A steam steriliser has an exhaust valve and a drain valve behind its side panel. Each needs a knob that one hand can turn and that shows whether the valve is open. Heights are from the panel's outer face.

- Stem: 7 mm diameter, with a flat that leaves 6 mm, from 7.5 mm up to its end at 18 mm. The end has an M3 hole, 8 mm deep. The flat faces up when the valve is shut.
- Round the stem are a nut, 18 mm across flats and 6 mm high, and a 12 mm threaded neck that ends at 7.2 mm. Both should be hidden.
- Travel: a quarter turn. The valve needs up to 500 N mm to start; finger force should stay below 20 N.
- Steam at up to 126 °C heats the valve and its stem. The panel is splashed and wiped daily.
- 4,000 a year.

A finger limit of 20 N against 500 N mm calls for a lever of at least 25 mm. The knob is therefore a tapered bar whose nose reaches 41 mm from the stem. Pushed 30 mm out, it needs 500 / 30 = 17 N. The bar is also the pointer: the stem's flat lies on the nose side, so the knob fits only one way and points up when shut.

I injection mould it in PA6 with 30 % glass, which stays stiff on a warm stem. It is a shell with 2 mm walls, open at the back, so it cools evenly.

A round skirt, 42 mm across and 11 mm high, hides the nut and stops 1 mm short of the panel. The hub begins 8.5 mm from the panel, so it clears the threaded neck by 1.3 mm. It grips 9.5 mm of the flat. Its hole has 0.35 mm of play at the mouth and narrows by 0.6° a side, which releases the core and takes up part of the play. An M3 screw, sunk in the top, holds the knob on. Its steel head takes its heat from the stem. A hole 1.7 mm deep above the seat would just hold the head, but leave it bare, level with the top, where it can burn a finger. The top and the hub's upper end therefore stand 3 mm higher, and the hole is 4.7 mm deep. A nylon plug, 6.3 mm across and 2.5 mm thick, is pressed into the 6.2 mm hole until it is level with the top. The head is 1.65 mm high, so about 0.5 mm of air is left between it and the plug. To take the knob off, drill the plug and draw it out with a small screw.

CAD program (CadQuery, mm):

```python
"""Valve knob. z = 0 is the skirt's rim, 1 mm out from the panel's outer face; the nose points to +y, which is up when the valve is shut."""

import math

import cadquery as cq

KNOB_D, KNOB_NOSE, KNOB_H, KNOB_CROWN, KNOB_SKIRT, KNOB_WALL = 42, 41, 24, 200, 11, 2
KNOB_SEAT = (7.5, 17)
STEM_D = 7
STEM_FLAT = 6


def turned(*points):
    """A solid of revolution about z through (r, z) corners."""
    return cq.Workplane("XZ").polyline(points).close().revolve(360, (0, 0, 0), (0, 1, 0))


def rod(d, z0, z1):
    return cq.Workplane("XY", origin=(0, 0, z0)).circle(d / 2).extrude(z1 - z0)


def knob_form(inset):
    crown = (
        cq.Workplane("YZ", origin=(-KNOB_D / 2, -KNOB_D / 4, KNOB_H - KNOB_CROWN))
        .circle(KNOB_CROWN - inset)
        .extrude(KNOB_D)
    )
    skirt = turned(
        (0, 0),
        (KNOB_D / 2 - inset, 0),
        (KNOB_D / 2 - inset - 0.6, KNOB_SKIRT - inset),
        (0, KNOB_SKIRT - inset),
    ).edges(">Z").fillet(3 - inset)
    return (
        cq.Workplane("XY")
        .polyline([
            (inset - 9, inset + 2 - KNOB_D / 2),
            (9 - inset, inset + 2 - KNOB_D / 2),
            (6.5 - inset, KNOB_NOSE - inset),
            (inset - 6.5, KNOB_NOSE - inset),
        ])
        .close()
        .extrude(KNOB_H + 1, taper=2)
        .intersect(crown)
        .edges("not <Z")
        .fillet(3 - inset)
        .union(skirt)
    )


def stem_bore(play):
    r = (STEM_D + play) / 2
    flat = STEM_FLAT + play / 2 - STEM_D / 2
    x = math.sqrt(r**2 - flat**2)
    return (
        cq.Workplane("XY", origin=(0, 0, KNOB_SEAT[0]))
        .moveTo(-x, flat)
        .threePointArc((0, -r), (x, flat))
        .close()
        .extrude(KNOB_SEAT[1] - KNOB_SEAT[0], taper=0.6)
    )


post = turned(
    (0, KNOB_SEAT[0]),
    (4.7, KNOB_SEAT[0]),
    (4.9, KNOB_H - KNOB_WALL),
    (0, KNOB_H - KNOB_WALL),
)

knob = (
    knob_form(0)
    .cut(knob_form(KNOB_WALL))
    .union(post)
    .cut(stem_bore(0.35))
    .cut(rod(3.4, 0, KNOB_H))  # for the screw
    .cut(rod(6.2, KNOB_SEAT[1] + KNOB_WALL, KNOB_H))  # for its head and the plug that covers it
)

result = knob
```
